- Links a robot's waist roll servo to the spine's yaw servo above. Datum: where waist pitch and roll axes cross, y back, z up.
- Roll idler face at y −26.3, with a screw head 5.6 mm across and 0.7 mm proud. Roll horn face at y 60.9, with a boss 8 mm across and 2 mm high. Both have eight M2 threads on a 16 mm circle. The fork is lowered on from above.
- The yaw servo's mount sits on top at z 24.5: M2.5 screws at x ±15, y −4 and 30.
- Below, the pelvis frame's round cheeks, 11.5 mm in radius about the pitch axis, stand at x ±21.1 to ±24.6. The roll servo's nose rises 11.5 mm.
- The fork rolls 20 degrees each way and carries 2.5 N m at stall.
- Build rate: two a year, for a dry lab.

All the roll torque enters at the rear horn and must twist its way forward to the yaw mount. The fork therefore has a strap 36 mm wide and 5.5 mm thick behind, and a 3.5 mm web in front. As a plain strip the strap sees about 2500 / (0.3 × 36 × 5.5²) = 8 MPa of shear, with an estimated peak stress of 21 MPa in the fork. It is nearly four times as stiff in twist as 3.5 mm would be.

The extra thickness hangs underneath, where there is room. In front there is less: at 20 degrees a cheek's top rises to about 19 mm at the web's edge, and the web's underside is at 21 mm.

Resin printing gives the changing thickness in one piece. Grooves in both legs open downward, so the fork slides over the boss and the idler's screw. The front leg ends 4.5 mm below the axis and uses five screws. A 26 × 26 mm window lightens the web.

The part in build123d (millimetres):

```python
"""Waist fork."""

import math
from typing import NamedTuple
from build123d import *

WAIST_Z = 460
WALL = 3
FIT = 0.1  # each side, between a fork and the faces that it is screwed to
ROOM = 0.3  # each side, round a servo's raised covers
LEAD_IN = 0.5
SKIN = 0.8  # the thinnest resin that is left standing
PILOT_PLAY = 0.2  # each side of a horn's boss, and over it
IDLER_SCREW_ROOM = (6.4, 1.2)  # across and deep: a fork's room for an idler's centre screw
CLEAR = {2: 2.2, 2.5: 2.7, 3: 3.2}
PAN_HEAD = {2: (4, 1.6), 2.5: (5, 2.1), 3: (5.6, 2.4)}  # ISO 7045: across, high
CROSS, SQUARE = (0, 90, 180, 270), (45, 135, 225, 315)  # screws of a horn, degrees
UPPER_FIVE = (0, 45, 90, 135, 180)
EIGHT = CROSS + SQUARE


class Servo(NamedTuple):
    """A Robotis Dynamixel: the output axis is z with the horn on +z, and the case reaches toward -y.

    Case, horn and hole patterns have their nominal sizes; covers, sockets and the horn's thickness are estimates.
    """

    name: str
    width: float
    length: float
    nose: float  # axis to the near end
    corner: float
    flange: float  # middle to the screw flanges
    cover: float  # middle to the raised covers
    cover_half: float
    cover_end: float
    horn: float  # middle to the faces of horn and idler
    horn_d: float
    circle: float
    ring: tuple
    horn_screw: float
    screw: float
    row_x: float
    rows: tuple
    end_x: float
    end_y: float
    socket_y: float
    grams: int
    stall: float  # N m at 12 V
    rpm: int
    amps: float
    boss: tuple = ()  # across and high: the hub that stands proud of the horn's face, round its sunk centre screw

    def pair(self, *rows):
        """The flange holes of these rows, both sides; "end" is the pair at the far end."""
        return [(s * self.end_x, self.end_y) if r == "end" else (s * self.row_x, self.rows[r]) for r in rows for s in (1, -1)]

    @property
    def holes(self):
        return self.pair(*range(len(self.rows)), "end")

    @property
    def tail(self):
        return self.length - self.nose

    @property
    def jaw(self):
        """Middle to the inner face of a fork on horn and idler."""
        return self.horn + FIT

    @property
    def grip(self):
        """Middle to the inner face of a cheek on the flanges."""
        return self.flange + FIT

    @property
    def boss_room(self):
        """Width and depth of the groove that takes the horn's boss."""
        return self.boss[0] + 2 * PILOT_PLAY, self.boss[1] + PILOT_PLAY


MX28 = Servo("MX-28", width=35.6, length=50.6, nose=11.5, corner=6, flange=15.5, cover=17.75, cover_half=11.5, cover_end=-33, horn=21, horn_d=22,
             circle=16, ring=EIGHT, horn_screw=2, screw=2.5, row_x=15, rows=(4, -13, -30), end_x=8.5, end_y=-36.3, socket_y=-24,
             grams=72, stall=2.5, rpm=55, amps=1.4, boss=(8, 2))  # Robotis HN07-N101 horn
THIN = 1.52
IDLER_PLATE_STAND = 6.5
COUPLER_T = 6.5
ROLL_CHEEK, ROLL_HALF, ROLL_WEB_Z, ROLL_WEB, ROLL_R, ROLL_SHOULDER, ROLL_ROUND, ROLL_HUB_D, ROLL_HUB = 3.5, 18, 21, 3.5, 12, 16, 6, 11, 2
ROLL_FRONT_END = 4.5
WAIST_FORK_FOOT = 14
ROLL_SLOT = (13, 2.5)
ROLL_STRAP = 5.5
ROLL_STRAP_RUN = 6
WAIST_STRAP_FROM = 26
YAW_MOUNT_T = 5.5
SPINE_YAW_Z = WAIST_Z + ROLL_WEB_Z + ROLL_WEB + YAW_MOUNT_T + MX28.flange
ARM_CENTRE_HOLE = 8.2
SEAM = 1
POCKET_CORNER = 2
WAIST_WEB_WINDOW = (0, 12, 26, 26)
Y = Vector(0, 1, 0)
Z = Vector(0, 0, 1)
UP = (Align.CENTER, Align.CENTER, Align.MIN)
DOWN = (Align.CENTER, Align.CENTER, Align.MAX)
CUT = Mode.SUBTRACT


def pose(at, horn, tail):
    """Where a servo lies: its middle on the output axis, the way its horn looks, the way its case reaches."""
    return Plane(at, x_dir=horn.cross(tail), z_dir=horn).location


def facing(side):
    """Turns +z toward a servo's horn (1) or idler (-1)."""
    return Rot(0, 0 if side > 0 else 180, 0)


def ring(servo, angles):
    return [(servo.circle / 2 * math.cos(math.radians(a)), servo.circle / 2 * math.sin(math.radians(a))) for a in angles]


def flange_seats(servo, place, side, grip, holes):
    return [place * Pos(x, y, side * (servo.flange + grip)) * facing(side) for x, y in holes]


def roll_y(servo):
    """The middle of the roll servo, behind the pitch servo of a crossed pair."""
    return servo.width / 2 + FIT + COUPLER_T + servo.flange


def idler_plate_y(servo):
    """The outer face of the idler plate, in front of the pitch servo."""
    return -(servo.row_x + IDLER_PLATE_STAND + THIN)


def roll_jaws(servo):
    """The inner faces of the fork that grips a crossed pair: on the front idler, on the roll horn."""
    return idler_plate_y(servo) - (MX28.horn - MX28.cover) - FIT, roll_y(servo) + servo.jaw


SPINE_YAW = pose((0, 0, 0), Z, Y)


def front(y):
    """A sketch plane across y: x to the right, z up. Extrusions go toward -y."""
    return Plane.XZ.offset(-y)


def outline(*corners):
    """A face through these corners, looking along +z."""
    face = Face(Wire.make_polygon(corners))
    return face if face.normal_at().Z > 0 else Face(Wire.make_polygon(corners[::-1]))


def lug(radius, *corners, centre=(0, 0)):
    """A face with a round end about the centre, joined by tangents to the corners, which run anticlockwise."""
    centre, corners = Vector(centre), [Vector(c) for c in corners]
    way = lambda p, hand: math.atan2(p.Y - centre.Y, p.X - centre.X) + hand * math.acos(radius / (p - centre).length)
    start = way(corners[-1], 1)
    span = (way(corners[0], -1) - start) % math.tau
    arc = [centre + Vector(math.cos(start + k * span / 2), math.sin(start + k * span / 2)) * radius for k in range(3)]
    path = [arc[2], *corners, arc[0]]
    return Face(Wire([Edge.make_three_point_arc(*arc), *(Edge.make_line(a, b) for a, b in zip(path, path[1:]))]))


def tab(radius, *corners):
    """A face through these corners, of which the first two are rounded."""
    face = outline(*corners)
    return face.fillet_2d(radius, [face.vertices().sort_by_distance(c)[0] for c in corners[:2]])


def slab(x0, x1, y0, y1, z0, z1, mode=Mode.ADD):
    with Locations(((x0 + x1) / 2, (y0 + y1) / 2, (z0 + z1) / 2)):
        Box(abs(x1 - x0), abs(y1 - y0), abs(z1 - z0), mode=mode)


def bores(seats, d, depth):
    with Locations(*seats):
        Cylinder(d / 2, depth, align=DOWN, mode=CUT)


def pocket(plane, window, depth):
    """A pocket with round corners, cut along the plane's normal."""
    with BuildSketch(plane) as shape:
        with Locations(window[:2]):
            RectangleRounded(*window[2:], min(POCKET_CORNER, min(window[2:]) / 3))
    extrude(shape.sketch, depth, dir=plane.z_dir, mode=CUT)


def counterbores(seats, screw, height):
    with Locations(*seats):
        Cylinder(PAN_HEAD[screw][0] / 2 + ROOM, height, align=UP, mode=CUT)


def horn_cheek(shape, servo, thick, mouth, hub_d=0, hub=0, sink=0, groove=None):
    """A fork's cheek on z = 0: lead-in round its inner face, the horn's screw ring, and a groove that guides the horn's boss in from the angle mouth."""
    with BuildPart() as cheek:
        extrude(shape, thick)
        chamfer(cheek.faces().sort_by(Axis.Z)[0].edges(), LEAD_IN)
        if hub:
            Cylinder(hub_d / 2, thick + hub, align=UP)
            chamfer(cheek.faces().sort_by(Axis.Z)[-1].edges(), LEAD_IN)
        with BuildSketch():
            with Locations(*ring(servo, servo.ring)):
                Circle(CLEAR[servo.horn_screw] / 2)
        extrude(amount=thick, mode=CUT)
        if sink:
            counterbores([Pos(x, y, thick - sink) for x, y in ring(servo, servo.ring)], servo.horn_screw, sink)
        if mouth is None:
            Cylinder(ARM_CENTRE_HOLE / 2, thick, align=UP, mode=CUT)
        else:
            (width, depth), beside, hole = groove or servo.boss_room, ring(servo, SQUARE)[0][0], CLEAR[servo.horn_screw]
            with BuildSketch(Plane.XY.rotated((0, 0, mouth))):
                with Locations((servo.horn_d / 2, 0)):
                    SlotCenterToCenter(servo.horn_d, width)
                if beside - (hole + width) / 2 < SKIN:  # the two holes beside the groove open into it
                    with Locations((beside, 0)):
                        Rectangle(hole, 2 * beside)
            extrude(amount=depth, mode=CUT)
    return cheek.part


def roll_fork(foot, strap_from):
    """The fork on a spine pair's front idler and roll horn; the origin is where the pair's axes cross."""
    near, far = roll_jaws(MX28)
    top = ROLL_WEB_Z + ROLL_WEB
    under = top - ROLL_STRAP
    shape = lug(ROLL_R, (ROLL_HALF, ROLL_SHOULDER), (ROLL_HALF, top), (-ROLL_HALF, top), (-ROLL_HALF, ROLL_SHOULDER))
    short = tab(WALL, (-foot, -ROLL_FRONT_END), (foot, -ROLL_FRONT_END), (ROLL_HALF, ROLL_SHOULDER), (ROLL_HALF, top), (-ROLL_HALF, top), (-ROLL_HALF, ROLL_SHOULDER))
    with BuildPart() as fork:
        add(front(near) * horn_cheek(short, MX28._replace(ring=UPPER_FIVE), ROLL_CHEEK, 270, ROLL_HUB_D, ROLL_HUB, groove=IDLER_SCREW_ROOM))
        slab(-foot, foot, near, near - ROLL_CHEEK - ROLL_HUB, -ROLL_FRONT_END, -ROLL_R, CUT)
        add(Rot(0, 0, 180) * front(-far).location * horn_cheek(shape, MX28, ROLL_CHEEK, 270))
        with BuildSketch(Plane.YZ) as web:
            with Locations(((near + far) / 2, top)):
                Rectangle(far - near + 2 * ROLL_CHEEK, ROLL_WEB + ROLL_ROUND / 2, align=(Align.CENTER, Align.MAX))
            with Locations(((near + far) / 2, ROLL_WEB_Z)):
                RectangleRounded(far - near, 2 * ROLL_ROUND, ROLL_ROUND / 3, align=(Align.CENTER, Align.MAX), mode=CUT)
        extrude(amount=ROLL_HALF, both=True)
        with BuildSketch(Plane.YZ) as strap:
            add(outline((strap_from - ROLL_STRAP_RUN, ROLL_WEB_Z), (strap_from, under), (far, under), (far, ROLL_SHOULDER), (far + ROLL_CHEEK, ROLL_SHOULDER), (far + ROLL_CHEEK, ROLL_WEB_Z)))
            fillet(strap.vertices().sort_by_distance((far, under))[0], ROLL_ROUND / 3)
        extrude(amount=ROLL_HALF, both=True)
        fillet(fork.edges().filter_by(Axis.X).group_by(Axis.Z)[-1], ROLL_ROUND)
        slab(-ROLL_SLOT[0] / 2, ROLL_SLOT[0] / 2, near - ROLL_CHEEK, near - SEAM, ROLL_WEB_Z - ROLL_SLOT[1] / 2, ROLL_WEB_Z + ROLL_SLOT[1] / 2, CUT)
    return fork.part


YAW_HOLES = MX28.pair(0, 2)

with BuildPart() as fork:
    add(roll_fork(WAIST_FORK_FOOT, WAIST_STRAP_FROM))
    pocket(Plane.XY.offset(ROLL_WEB_Z + ROLL_WEB), WAIST_WEB_WINDOW, -ROLL_STRAP)
    bores(flange_seats(MX28, Pos(0, 0, SPINE_YAW_Z - WAIST_Z) * SPINE_YAW, -1, YAW_MOUNT_T + ROLL_STRAP, YAW_HOLES), CLEAR[2.5], ROLL_STRAP)

result = fork.part
```
